Water rises through a pool robot's dirt tray and a 0.3 mm filter cloth, which this frame holds flat and seals at its edges. Measured from the robot's centre, the tray's wall, 2.5 mm thick at its top, follows an oval of 329 × 293 mm (ends R450, corners R72, sides R3000) whose ends stand out to 339 mm over the middle 200 mm; wheel wells, with about 1 mm of play round them, cut in from the long sides to 134.4 mm over a length of 86 mm, and round towers of R28.5, centred at 144 mm, open to each end 50 mm wide. Round the middle the tray has a collar from R62.4 to R65.5, as high as its wall, on which the frame rests too. A drive 120 mm across passes through it, with a soft foam ring from R58 to R69.5 whose underside is 5.2 mm above the frame's seat, and the cover's rib presses on the frame from 1 to 2.6 mm inside the tray's outline; a clogged cloth can pull 0.04 bar upward, users lift the frame out to rinse it, and 50,000 are needed yearly.

Cloth and frame have to be one piece to rinse, so PP is injection moulded on to the cloth, which lies on the mould's flat half. No glue or clips are needed, and PP stands chlorine.

The outline follows the tray 0.3 mm inside it. A border nearly 10 mm wide and 4 mm thick gives the cover's rib a flat track. Round the drive there is a ring from R61 to R70, which clears it by about 1 mm. A bead on the ring, 2.2 mm wide and 2 mm high, sinks 0.8 mm into the foam, so water can't pass round the cloth there.

One rib, about 7 mm wide, runs lengthwise through the middle, and two run across, 29 mm either side of it. The ring divides them into six. Clogged, a 61 mm rib carries a strip of cloth about 65 mm wide: 0.26 N/mm, some 81 N mm at its ends and 4.5 MPa, which PP carries easily.

The model, in build123d:

```python
"""Filter frame."""

import math
from functools import cache
from build123d import *

TUB = (164.5, 146.5, 450, 72, 3000)
TUB_END = (169.5, 140, 560, 30, 3000)
TUB_END_Y = 100
DOME_Z = 78
SKIRT_Z = 46
ARCH_Z, ARCH_R, ARCH_BLEND, ARCH_END = 36, 68, 22, 70
TRAY_WALL = 3
FILTER_Z = 60
WELL_R = 43.5
WELL_Y = 138
TOWER_R = 28.5
TOWER_BAY_Y = 25
WHEEL_R = 40
ROLLER_X = 144
FILTER_T, FRAME_W, MESH_T = 4, 10, 0.3
FILTER_RING, FILTER_RIB_X, FILTER_RIB_W = (61, 70), 29, 7
FILTER_GATE, FILTER_GATE_HOLE = (75, 0), 6  # the frame is gated under a rib, through a hole in the mesh
BEAD_R, BEAD_H = (65.8, 68), 2  # the raised rim on the ring
CUT = Mode.SUBTRACT
HALF_TURN = Rot(0, 0, 180)


def slope(degrees):
    return math.tan(math.radians(degrees))


def polar(r, degrees):
    return r * math.cos(math.radians(degrees)), r * math.sin(math.radians(degrees))


def both_ends(*shapes):
    return [*shapes, *(HALF_TURN * s for s in shapes)]


def ruled(*wires):
    return Solid.make_loft(wires, ruled=True)


def frame(x0, x1, y0, y1, z, r=0):
    wire = Wire.make_polygon([(x0, y0, z), (x1, y0, z), (x1, y1, z), (x0, y1, z)])
    return wire.fillet_2d(r, wire.vertices()) if r else wire


def block(x0, x1, y0, y1, z0, z1, draft=1.0, r=0):
    """A block that has these sizes at z0 and narrows toward z1."""
    d = abs(z1 - z0) * slope(draft)
    if r:
        return ruled(frame(x0, x1, y0, y1, z0, r), frame(x0 + d, x1 - d, y0 + d, y1 - d, z1, r - d))
    plane = Plane((x0, y1 if z1 > z0 else y0, z0), x_dir=(1, 0, 0), z_dir=(0, z0 - z1, 0))
    return Solid.make_wedge(x1 - x0, abs(z1 - z0), y1 - y0, d, d, x1 - x0 - d, y1 - y0 - d, plane)


def peg(d, z0, z1, at=(0, 0), draft=0.75):
    """A round peg of diameter d at z0 that narrows toward z1."""
    plane, h = Plane((*at, z0), x_dir=(1, 0, 0), z_dir=(0, 0, z1 - z0)), abs(z1 - z0)
    return Solid.make_cone(d / 2, d / 2 - h * slope(draft), h, plane) if draft else Solid.make_cylinder(d / 2, h, plane)


def turned(*profile, angle=360):
    """The profile (radius, height) revolved about Z."""
    return Solid.revolve(Face(Wire.make_polygon([(r, 0, z) for r, z in profile])), angle, Axis.Z)


def oval_arcs(plan, inset=0):
    """Centre, radius and angles of the end, corner and side arcs in the first quadrant."""
    a, b, end, corner, side = (size - inset for size in plan)
    p, q = Vector(a - end, 0), Vector(0, b - side)
    gap, way = (q - p).length, (q - p).normalized()
    along = ((end - corner) ** 2 - (side - corner) ** 2 + gap**2) / (2 * gap)
    k = p + way * along + Vector(-way.Y, way.X) * math.sqrt((end - corner) ** 2 - along**2)
    first, second = (math.degrees(math.atan2((k - c).Y, (k - c).X)) for c in (p, q))
    return (p, end, 0, first), (k, corner, first, second), (q, side, second, 90)


def oval(plan, inset, z, drop=None):
    """The outline at height z. drop, which lifts its sides over wheel arches, isn't used for this frame."""
    end, corner, side = oval_arcs(plan, inset)

    def at(arc, angle, sx, sy):
        p = arc[0] + Vector(*polar(arc[1], angle))
        return Vector(sx * p.X, sy * p.Y, z)

    def bow(arc, a, b, sx, sy):
        return Edge.make_three_point_arc(*(at(arc, t, sx, sy) for t in (a, (a + b) / 2, b)))

    edges, turn = [], math.degrees(math.acos(ARCH_END / side[1]))
    for s in (1, -1):
        edges += [bow(end, -end[3], end[3], s, s), bow(corner, corner[2], corner[3], s, s)]
        if drop is None:
            edges.append(bow(side, side[2], 180 - side[2], s, s))
        else:
            hump = [(-s * x, s * (side[0].Y + math.sqrt(side[1] ** 2 - x * x)), z + rise) for x, rise in arch_rise(drop)]
            edges += [bow(side, side[2], turn, s, s), even_spline(hump), bow(side, turn, side[2], -s, s)]
        edges.append(bow(corner, corner[3], corner[2], -s, s))
    return Wire(edges)


def even_spline(points):
    return Edge.make_spline(points, parameters=list(range(len(points))))


def arch_rise(drop):
    """Points (x, rise) of the wheel arch: a round top, blended into the level on both sides."""
    r, blend, level = ARCH_R - drop, ARCH_BLEND + drop, DOME_Z - drop
    foot = math.sqrt((r + blend) ** 2 - (level + blend - ARCH_Z) ** 2)

    def rise(x):
        if x >= foot or level <= SKIRT_Z:
            return 0
        return ARCH_Z + math.sqrt(r * r - x * x) - level if x < foot * r / (r + blend) else blend - math.sqrt(blend**2 - (foot - x) ** 2)

    return [(x, rise(abs(x))) for x in (ARCH_END * k / 20 for k in range(-20, 21))]


def taper(plan, *levels):
    """The outline lofted through levels (z, inset)."""
    return ruled(*(oval(plan, inset, z) for z, inset in levels))


def end_walls(*levels):
    """The tray's two prouder end walls and what lies between them, lofted through levels (z, inset)."""
    way = math.copysign(0.5, levels[-1][0] - levels[0][0])
    beyond = [(levels[0][0] - way, levels[0][1]), *levels[1:-1], (levels[-1][0] + way, levels[-1][1])]
    bay = ruled(*(frame(-200, 200, inset - TUB_END_Y, TUB_END_Y - inset, z) for z, inset in beyond))
    return taper(TUB_END, *levels).intersect(bay)[0]


def tub(*levels):
    """The tray's whole outline through the same levels."""
    return taper(TUB, *levels) + end_walls(*levels)


def notches(*levels):
    """What the wheel wells and roller towers take out of the filter, through levels (z, growth)."""
    x = math.sqrt((WELL_R + TRAY_WALL) ** 2 - (FILTER_Z - WHEEL_R) ** 2) + 0.8
    well = ruled(*(frame(-x - g, x + g, WELL_Y - TRAY_WALL - 0.6 - g, 190, z) for z, g in levels))
    bay = ruled(*(frame(ROLLER_X, 200, -TOWER_BAY_Y - g, TOWER_BAY_Y + g, z) for z, g in levels))
    tower = ruled(*(Wire.make_circle(TOWER_R + g, Plane((ROLLER_X, 0, z), x_dir=(1, 0, 0))) for z, g in levels))
    return both_ends(well, tower + bay)


def filter_outline(z0, inset0, z1, inset1):
    way = math.copysign(1, z1 - z0)
    return tub((z0, inset0), (z1, inset1)).cut(*notches((z0 - way, inset0), (z1 + way, inset1)))


def make_mesh():
    """Polyester cloth with openings of 0.18."""
    with BuildPart() as mesh:
        add(filter_outline(0, 3.5, MESH_T, 3.5))
        add([peg(2 * FILTER_RING[0] + 6, -1, 1, draft=0), peg(FILTER_GATE_HOLE, -1, 1, FILTER_GATE, 0)], mode=CUT)
    return mesh.part


@cache
def make_filter_frame():
    """From its underside."""
    top, w, (r0, r1) = FILTER_T, FILTER_RIB_W / 2, BEAD_R
    with BuildPart() as panes:
        add(filter_outline(-1, FRAME_W + 0.1, top + 1, FRAME_W - 0.1))
        add(peg(2 * FILTER_RING[1] + 0.3, -2, top + 2, draft=2), mode=CUT)
        add([block(x - w, x + w, -160, 160, -2, top + 2, 2) for x in (FILTER_RIB_X, -FILTER_RIB_X)], mode=CUT)
        add(block(-180, 180, -w, w, -2, top + 2, 2), mode=CUT)
    with BuildPart() as filter_frame:
        add(filter_outline(0, 0.3, top, 0.45))
        add(turned((r0 - 0.3, top), (r1 + 0.3, top), (r1, top + BEAD_H), (r0, top + BEAD_H)))
        add([panes.part, peg(2 * FILTER_RING[0] + 0.4, top + 3, -1, draft=1.5)], mode=CUT)
        add(make_mesh(), mode=CUT)
    return filter_frame.part


result = make_filter_frame()
```
